Mains, signals, metered air and cooling air all pass through the back of a glue dispenser's base, and one removable panel carries their fittings. It sits in an opening 604 mm wide and 97 mm high with 6 mm upper corners, against a frame with M4 threads at x 0 and ±271, height 9, and x ±100, height 85; x runs right from the middle of the lower edge, seen from behind. The fittings are a mains inlet (27.4 x 31 mm, M3 screws 36 mm apart) at x 180, height 51; a 25-pin D-sub (posts 47 mm apart) at x -155, height 45; two M12 fittings at x 245 and 280, height 35; and a 60 mm fan (M4 on a 50 mm square) at x -250, height 57. An M4 stud on the inside, at x 140, height 85, takes the panel's earth wire. Fingers must not reach the fan. Build 300 a year.

The panel is a flat sheet with openings of many shapes, so it is laser cut in one pass from 1.5 mm DC01 and powder coated. It measures 602 x 96 mm, 1 mm clear of the opening at the sides and top, and comes out backwards with its fittings.

The fan needs no separate guard. Seven slots, 4 mm high with 3 mm bars between them, are cut to fill a 56 mm circle. They keep fingers out and leave about 1,310 mm² open, just over half of that circle.

Five M4 screws hold the panel. The upper two keep its top edge from springing when a mains plug is pulled. The M12 fittings get 12.2 mm holes, 35 mm apart, which leaves room for their nuts.

A mains wire that comes loose could touch the panel, and with paint under their heads the screws are no sure earth. So the M4 earth stud, which the program does not draw, is welded on before coating, and its thread and seat are masked to stay bare.

The part in build123d (millimetres):

```python
"""Rear panel, seen from behind; y = 0 lies 15 mm below its lower edge."""

import math
from build123d import *

CLEAR = {3: 3.4, 4: 4.5, 5: 5.5, 6: 6.6, 8: 9}  # clearance holes
CORNER = 2
FOOT_H = 15
SHELL_T = 1.5
NOTCH_W = 604
NOTCH_R = 6
REAR_NOTCH_TOP = 112
PANEL_GAP = 1
PANEL_SCREWS = [(-271, 24), (0, 24), (271, 24)]
REAR_PANEL_SCREWS = PANEL_SCREWS + [(-100, 100), (100, 100)]
DB25_SCREWS = 47
DSUB_CUT = (4.5, 11.4)
DSUB_SLANT = 10
JACK_HOLE = 3.2
INLET_AT, INLET_CUT, INLET_SCREWS = (180, 66), (27.4, 31), 36  # IEC 60320 C14 with fuse; seen from behind
FAN_AT = (-250, 72)
FAN_SCREWS = 50
GUARD_R = 28
GUARD_PITCH = 7
GUARD_SLOT = 4
IO_AT, TRIGGER_AT, AIR_AT, GLAND_HOLE = (-155, 60), (245, 50), (280, 50), 12.2
CUT = Mode.SUBTRACT


def both(size, middle=0):
    return (middle - size / 2, middle + size / 2)


def grid(dx, dy, x=0, y=0):
    return [(i, j) for i in (both(dx, x) if dx else [x]) for j in (both(dy, y) if dy else [y])]


def outline(*corners):
    """A sketch through corners (x, y) or (x, y, radius)."""
    turn = sum(a[0] * b[1] - b[0] * a[1] for a, b in zip(corners, corners[1:] + corners[:1]))
    with BuildSketch(mode=Mode.PRIVATE) as face:
        Polygon(*[c[:2] for c in (corners if turn > 0 else corners[::-1])], align=None)
        for x, y, radius in (c for c in corners if len(c) == 3):
            fillet(face.vertices().sort_by_distance((x, y, 0))[0], radius)
    return face.sketch_local


def d_shape(screws, size):
    """The outline of a D-subminiature shell, or of its cut-out."""
    half, high = (screws - size[0]) / 2, size[1] / 2
    low = half - 2 * high * math.tan(math.radians(DSUB_SLANT))
    return outline((-low, -high, CORNER), (low, -high, CORNER), (half, high, CORNER), (-half, high, CORNER))


def panel(notch_top, screws):
    """A panel's blank, seen from outside, with the holes for its screws."""
    x, top, r = NOTCH_W / 2 - PANEL_GAP, notch_top - PANEL_GAP, NOTCH_R - PANEL_GAP
    with BuildSketch(mode=Mode.PRIVATE) as blank:
        add(outline((-x, FOOT_H, CORNER), (x, FOOT_H, CORNER), (x, top, r), (-x, top, r)))
        with Locations(*screws):
            Circle(CLEAR[4] / 2, mode=CUT)
    return blank.sketch_local


with BuildPart() as rear:
    with BuildSketch():
        add(panel(REAR_NOTCH_TOP, REAR_PANEL_SCREWS))
        with Locations(INLET_AT):
            RectangleRounded(*INLET_CUT, CORNER / 2, mode=CUT)
        with Locations(IO_AT):
            add(d_shape(DB25_SCREWS, DSUB_CUT), mode=CUT)
        for rise in range(GUARD_PITCH - GUARD_R, GUARD_R, GUARD_PITCH):  # the fan's guard
            with Locations((FAN_AT[0], FAN_AT[1] + rise)):
                SlotOverall(round(2 * math.sqrt(GUARD_R ** 2 - rise ** 2)), GUARD_SLOT, mode=CUT)
    extrude(amount=-SHELL_T)
    with Locations(*grid(INLET_SCREWS, 0, *INLET_AT)):
        Hole(CLEAR[3] / 2, SHELL_T)
    with Locations(*grid(DB25_SCREWS, 0, *IO_AT)):
        Hole(JACK_HOLE / 2, SHELL_T)
    with Locations(FAN_AT), GridLocations(FAN_SCREWS, FAN_SCREWS, 2, 2):
        Hole(CLEAR[4] / 2, SHELL_T)
    with Locations(TRIGGER_AT, AIR_AT):
        Hole(GLAND_HOLE / 2, SHELL_T)

result = rear.part
```
